- Front half of a toy's battery and control box; it hangs the box on the rider's back. 40,000 a year.
- Datum: middle of the rider's plate side of the box, y up, z into the box.
- Plate: 43.2 mm wide, with 4.7 mm holes; those at (±16, −28) and (±16, 36) are free.
- Lid: meets the base at z = 7, outline 60 × 100 mm, walls 1.3 mm thick. Four 2.2 × 13 tapping screws run into it at (±26.3, ±46.3), with 4.2 mm heads; their thread may start at z = 7.
- Inside, the battery well's underside is at z = 5.7, and board screws and solder legs reach down to z = 6. Two solder tails reach down to z = 3 at (±16.5, 8).
- The box weighs about 1 N. Unplugging a motor can pull it backward with 10 N, at (13, 30) or (−13, 30).
- The child should be able to add blocks to this face when the box serves in other models. Colour and look match the smoked, translucent lid.

A shallow tray in transparent smoked ABS matches the lid. It is 7 mm deep with 1.3 mm walls.

Four hollow pegs fit the free holes. The pull acts close to one upper peg, which takes 10 × 58/64 × 29/32 = 8 N of it. A usual peg holds 14 N; one at the loosest limit, 5 N, would let go, so the child should hold the box while unplugging. The pegs are cored to avoid sink marks.

Two rows of ten blind sockets at x = ±24 take blocks in other models; here an 8 mm block would foul the plate's edge at x = 21.6. They are 3.4 mm deep, and their closed ends stand at z = 4.5, 1.2 mm below the battery well.

The screw heads seat 3 mm deep in the face, so the 13 mm screws reach 9 mm into the lid. Two tongues, 8 mm long, at top and bottom set the halves in line up and down before the screws go in; sideways only the screws do, within 0.15 mm each way.

The cavity forms the face with pegs and sockets; the mould parts at the seam and has no slides.

CAD program (CadQuery, mm):

```python
"""Control box base."""

import math
import cadquery as cq

P = 8  # hole pitch
DRAFT = 1
HOLE_D = 4.7
LEAD_IN, LEAD_IN_DEPTH, CHAMFER = 0.2, 0.4, 0.3
PEG_D = 4.6
PEG_L = 3.25
PEG_CHAMFER = 0.25
RIB_D, RIB_W, RIB_RAMP = 4.76, 0.4, 0.5
STUD_CORE_D = 2.4
SOCKET_DEPTH = 3.4
TONGUE_T = 1.1
TONGUE_H = 1.5
SCREW_CLEAR = 2.5
SCREW_HEAD_ROOM = 4.7
BOX_W = 60
BOX_H = 100
BOX_SEAM = 7
BOX_WALL = 1.3
BOX_CORNER = 2
BOX_PEG_Y = (-3.5 * P, 4.5 * P)
BOX_SCREW_X, BOX_SCREW_Y, BOX_SCREW_SEAT, BOX_BOSS_D = 26.3, 46.3, 3, 5


def corners(x, y):
    return [(i * x, j * y) for i in (-1, 1) for j in (-1, 1)]


def row(count):
    return [(k - (count - 1) / 2) * P for k in range(count)]


def boss(d, root, tip, at=((0, 0),), taper=DRAFT):
    """Round bosses, or cored holes, from z = root to z = tip, where they are d across."""
    radius = d / 2 + (tip - root) * math.tan(math.radians(taper))
    return (
        cq.Workplane("XY", origin=(0, 0, root))
        .pushPoints(at)
        .circle(radius)
        .extrude(tip - root, taper=taper)
    )


def pad(width, height, root, tip, radius):
    """A rounded pad, or pocket, from z = root, where it has its size, to z = tip."""
    outline = cq.Sketch().rect(width, height).vertices().fillet(radius)
    return (
        cq.Workplane("XY", origin=(0, 0, root))
        .placeSketch(outline)
        .extrude(tip - root, taper=DRAFT)
    )


def stud(length=PEG_L, lead=PEG_CHAMFER):
    """A cored face peg along -z, with its two gripping ribs on x."""
    ribs = (
        cq.Workplane("XZ")
        .polyline([
            (0, 0),
            (RIB_D / 2, 0),
            (RIB_D / 2, -(length - lead - RIB_RAMP)),
            (PEG_D / 2 - 0.05, -(length - lead)),
            (0, -(length - lead)),
        ])
        .close()
        .revolve(360, (0, 0, 0), (0, 1, 0))
        .intersect(cq.Workplane("XY").rect(2 * RIB_D, RIB_W).extrude(-length))
    )
    return (
        cq.Workplane("XY")
        .circle(PEG_D / 2)
        .extrude(-length)
        .faces("<Z")
        .chamfer(lead)
        .union(ribs)
        .cut(boss(STUD_CORE_D, -length, 0))
    )


# Shell
body = pad(BOX_W, BOX_H, BOX_SEAM, 0, BOX_CORNER).cut(
    pad(BOX_W - 2 * BOX_WALL, BOX_H - 2 * BOX_WALL, BOX_SEAM, BOX_WALL, 1)
)

# Blind peg holes that open downward at z = 0
sockets = [(side * 3 * P, y) for side in (-1, 1) for y in row(10)]
lead_in_angle = math.degrees(math.atan2(LEAD_IN, LEAD_IN_DEPTH))
body = (
    body.union(boss(HOLE_D + 2.3, BOX_WALL, SOCKET_DEPTH + 1.1, sockets))
    .cut(boss(HOLE_D, 0, SOCKET_DEPTH, sockets, taper=0))
    .cut(boss(HOLE_D, 0, LEAD_IN_DEPTH, sockets, taper=lead_in_angle))
)

# Screw bosses
screws = corners(BOX_SCREW_X, BOX_SCREW_Y)
body = (
    body.union(boss(SCREW_HEAD_ROOM + 2.2, BOX_WALL, BOX_SCREW_SEAT + BOX_WALL, screws, taper=0))
    .union(boss(BOX_BOSS_D, BOX_WALL, BOX_SEAM, screws))
    .cut(boss(SCREW_HEAD_ROOM, 0, BOX_SCREW_SEAT, screws))
    .cut(boss(SCREW_CLEAR, 0, BOX_SEAM, screws, taper=0))
)

# Tongues that set one half of a case in the other, with a lead-in all round
tongue_roots = (
    cq.Workplane("XY", origin=(0, 0, BOX_WALL))
    .pushPoints([(0, side * (BOX_H / 2 - BOX_WALL - 0.6)) for side in (-1, 1)])
    .rect(10, 1.6)
    .extrude(BOX_SEAM - BOX_WALL, taper=DRAFT)
)
tongues = (
    cq.Workplane("XY", origin=(0, 0, BOX_SEAM))
    .pushPoints([(0, side * ((BOX_H - TONGUE_T) / 2 - BOX_WALL - 0.1)) for side in (-1, 1)])
    .rect(8, TONGUE_T)
    .extrude(TONGUE_H)
    .faces(">Z")
    .edges()
    .chamfer(CHAMFER)
)
body = body.union(tongue_roots).union(tongues)

# Shallow pockets in the face
pockets = (
    cq.Workplane("XY")
    .pushPoints([(side * 2 * P, -BOX_SCREW_Y + 1) for side in (-1, 1)])
    .rect(12, 3.5)
    .extrude(0.5)
)
body = body.cut(pockets)

# Face pegs
peg = stud()
for side in (-1, 1):
    for y in BOX_PEG_Y:
        body = body.union(peg.translate((side * 2 * P, y, 0)))

result = body
```
